A dock washes a robot's mop in a tray and sucks the dirty water away through an upright tube. Hair and crumbs must be held back before they reach that tube. Datum: tube axis and tray floor; X points to the rear.

- Tube: 11 mm outside, 7 mm bore. Its mouth is 2 mm above the tray floor, and it must be held upright. Its narrowest passage further on is 4.2 mm.
- Water arrives from the front, at −X.
- The tray's rear wall, curved to a radius of 174 mm, is at X 10.4 behind the tube.
- The mop turns overhead, no lower than Z 22.
- The user lifts this part out together with the tube and rinses both under a tap.
- Warm, dirty water with some detergent; suction only, no other load.
- Make 400,000 a year.

An upturned box round the tube's mouth does the job, because its underside can stay open: the tray floor closes it. It measures 32.5 × 34 mm and is 17 mm high, which leaves 5 mm under the mop.

Seven slots, 1.6 mm wide and 10 mm high, start at the floor in the front wall, so they hold no water back. The tray drains down to the tube's mouth; the last 2 mm of water stay in it. Grains that pass them also pass the 4.2 mm bore behind, though a long flake could lodge there. With draft, their area is about 7 × 1.5 × 10 = 105 mm², almost three times the tube's 38 mm², so some can clog before the flow suffers.

An 11.1 mm hole in the 2 mm top holds the tube, which is glued in, so both come out in one grip. With no floor, the box rinses clean from below.

ABS withstands the water and glues well. The slots run down to the open edge, so the core forms them and the mould has no slides.

CAD program (FreeCAD, mm):

```python
"""Strainer.

Here the tube's axis is at x = -100, y = 0 and the tray floor at z = 16; x points to the rear.
"""

import math
import FreeCAD as App
import Part
from FreeCAD import Vector

DRAFT = 0.6
BASE_TOP = 31
DRAIN_X = -100
TRAY_FLOOR = 16


def rect(x0, x1, y0, y1, z, r=0):
    if not r:
        return Part.makePolygon([Vector(x0, y0, z), Vector(x1, y0, z), Vector(x1, y1, z), Vector(x0, y1, z), Vector(x0, y0, z)])
    up = Vector(0, 0, 1)
    return Part.Wire([
        Part.makeLine(Vector(x0 + r, y0, z), Vector(x1 - r, y0, z)),
        Part.makeCircle(r, Vector(x1 - r, y0 + r, z), up, 270, 360),
        Part.makeLine(Vector(x1, y0 + r, z), Vector(x1, y1 - r, z)),
        Part.makeCircle(r, Vector(x1 - r, y1 - r, z), up, 0, 90),
        Part.makeLine(Vector(x1 - r, y1, z), Vector(x0 + r, y1, z)),
        Part.makeCircle(r, Vector(x0 + r, y1 - r, z), up, 90, 180),
        Part.makeLine(Vector(x0, y1 - r, z), Vector(x0, y0 + r, z)),
        Part.makeCircle(r, Vector(x0 + r, y0 + r, z), up, 180, 270),
    ])


def drawn(x0, x1, y0, y1, z0, z1, r=0, taper=DRAFT):
    """The rectangle extruded from z0 to z1, narrowing on the way by its draft."""
    d = (z1 - z0) * math.tan(math.radians(taper))
    start = rect(x0, x1, y0, y1, z0, r)
    end = rect(x0 + d, x1 - d, y0 + d, y1 - d, z1, r - d if r else 0)
    return Part.makeLoft([start, end], True, True)


def strainer_slots():
    return [drawn(-126, -116, 3.4 * k - 0.8, 3.4 * k + 0.8, TRAY_FLOOR - 1, TRAY_FLOOR + 10) for k in range(-3, 4)]


strainer = drawn(-124, -91.5, -17, 17, TRAY_FLOOR, BASE_TOP + 2, 4)
strainer = strainer.cut(drawn(-122.2, -93.3, -15.2, 15.2, TRAY_FLOOR, BASE_TOP, 2.2))
strainer = strainer.cut(strainer_slots())
strainer = strainer.cut(Part.makeCylinder(11.1 / 2, 2, Vector(DRAIN_X, 0, BASE_TOP)))

result = strainer
Part.show(result)
```
